We need a band that closes the front of a small drone's nose between its two shells and carries two headlamps. Datum in mm: x from the centreline, y aft, z up.

The nose outline is a smooth curve through (0, -89), (±8, -88.2), (±14.5, -85.5), (±20.3, -80.5), (±24.5, -74.5) and (±28.2, -65). The upper shell closes at z 50.4. The lower shell's face lies 0.4 to 0.75 mm inside that outline. Its notch has its floor at z 44.9 out to x ±12.9, falling to 43.1 at x ±17.9. The notch's ends run from (±28.1, -75.7) to (±21.4, -71.6) and open upward at 3°.

Lamps centre on (±20.9, -79.6, 46.75), facing 45° outward. Each has a 5.2 mm shank and a 6.6 mm flange whose back lies 0.5 mm behind that point, and is glued. The upper shell's screw bosses, 3.5 mm across, come down at (±21, -67). It sees only handling loads. 100,000 a year.

The band has to follow a curved nose, fill a notch and hold two lamps square, so I mould it in ABS. The wall is 1.6 to 1.8 mm thick, and its face sits 0.15 to 0.3 mm inside the nose outline so that it never stands proud of the upper shell. The lower shell's face lies further in, and the band stands 0.25 to 0.5 mm proud of that.

I use no screws of its own. At each end an ear 1.2 mm thick reaches back and rings the upper shell's boss with a 3.7 mm hole. Once the shells close, the bosses stop the band from moving forward.

Each lamp gets a 5.4 mm hole and, 0.5 mm behind its centre point, a flat seat 6.8 mm wide, which leaves 0.2 mm across for glue. The flat gives the flange an even bearing on a curved wall.

The lamp holes cannot be formed by the mould's opening stroke and need side pins. The two lamps face 90° apart, so I lay the part turned 45° in the mould and each pin draws out square.

The model, in FreeCAD:

```python
"""Nose band."""

import math
import FreeCAD as App
import Part
from FreeCAD import Vector

WALL = 1.2
GLUE_PLAY = 0.2
SHUT_OFF = math.tan(math.radians(3))  # draft of edges at which the mould's halves meet
BOSS_D = 3.4
NOSE_SEAM = 50.4
NOSE = [(0, -89), (8, -88.2), (14.5, -85.5), (20.3, -80.5), (24.5, -74.5), (28.2, -65)]
TRAY_BACK = (27.6, -41)
NOSE_SCREW = (21, -67)
BAND_ENDS, BAND_FRONT, BAND_IN = [(28, -75.8), (21.4, -71.7)], [(13, 44.9), (18, 43.1)], (0.15, 1.9)
BAND_Z = BAND_FRONT[1][1]
LAMP, LAMP_ANGLE, LAMP_BEZEL_D, LAMP_SHANK_D, LAMP_SINK = (20.9, -79.6, 46.75), 45, 6.6, 5.2, 0.5
SIDES = (1, -1)


def both(half):
    """A whole outline from its +x half."""
    return [*half, *[(-x, y) for x, y in reversed(half) if x]]


def inset(points, d):
    """An anticlockwise outline moved inward by d."""
    moved = []
    for a, b, c in zip([points[-1], *points], points, [*points[1:], points[0]]):
        u, v = (Vector(*b) - Vector(*a)).normalize(), (Vector(*c) - Vector(*b)).normalize()
        k = d / (1 + u.dot(v))
        moved.append((b[0] - k * (u.y + v.y), b[1] + k * (u.x + v.x)))
    return moved


def ring(points, z):
    return Part.makePolygon([Vector(x, y, z) for x, y in [*points, points[0]]])


def opening(points, root, tip):
    """A notch with this outline at its tip. Its sides lean, so that the mould's halves can shut on them."""
    mouth = inset(points, -abs(tip - root) * SHUT_OFF)
    return Part.makeLoft([ring(mouth, root), ring(points, tip)], True, True)


def nose_ring(half, d, z):
    """The round nose and the straight sides behind it, moved in by d."""
    points = [Vector(x, y, z) for x, y in inset(both(half), d)]
    n = len(NOSE)
    curve, back = points[1 - n:] + points[:n], points[n - 1:len(points) - n + 2]
    spline = Part.BSplineCurve()
    spline.interpolate(Points=curve, Parameters=[float(i) for i in range(len(curve))])
    return Part.Wire([spline.toShape(), *[Part.LineSegment(a, b).toShape() for a, b in zip(back, back[1:])]])


def band_zone():
    """The notch in the nose that the band fills."""
    (x0, z0), (x1, z1) = BAND_FRONT
    profile = [(-35, 60), (-35, z1), (-x1, z1), (-x0, z0), (x0, z0), (x1, z1), (35, z1), (35, 60), (-35, 60)]
    front = Part.Face(Part.makePolygon([Vector(x, -100, z) for x, z in profile])).extrude(Vector(0, 40, 0))
    return front.common(opening(both([(30, -95), *BAND_ENDS]), 59, BAND_Z - 1))


def lamp_seat(side):
    width = LAMP_BEZEL_D + GLUE_PLAY
    bezel = Part.makeBox(LAMP_SINK + 3, width, 9, Vector(-LAMP_SINK, -width / 2, -4.5))
    shank = Part.makeCylinder((LAMP_SHANK_D + GLUE_PLAY) / 2, 3, Vector(-3, 0, 0), Vector(1, 0, 0))
    place = App.Placement(Vector(side * LAMP[0], LAMP[1], LAMP[2]),
                          App.Rotation(Vector(0, 0, 1), side * LAMP_ANGLE - 90))
    return bezel.fuse(shank).transformed(place.toMatrix())


plan, (outer, inner) = NOSE + [TRAY_BACK], BAND_IN
band = Part.makeLoft([nose_ring(plan, outer + 0.15, BAND_Z - 1), nose_ring(plan, outer, NOSE_SEAM)], True, True)
band = band.cut(Part.makeLoft([nose_ring(plan, inner - 0.1, BAND_Z - 2), nose_ring(plan, inner + 0.1, NOSE_SEAM + 1)], True, True))
band = band.common(band_zone())
for side in SIDES:  # ears round the nose screws' bosses
    x, y = NOSE_SCREW
    boss = Part.makeCylinder((BOSS_D + 2.4) / 2, WALL, Vector(side * x, y, NOSE_SEAM - WALL))
    outline = [(21.6, -76.6), (23.4, -74.6), (x + 1.6, y), (x - 2, y - 0.5)]
    ear = Part.Face(ring([(side * px, py) for px, py in outline], NOSE_SEAM - WALL)).extrude(Vector(0, 0, WALL))
    band = band.multiFuse([boss, ear]).removeSplitter()
    hole = Part.makeCylinder((BOSS_D + 0.3) / 2, 2, Vector(side * x, y, NOSE_SEAM - 2))
    band = band.cut(hole).cut(lamp_seat(side))

result = band.removeSplitter()
Part.show(result)
```
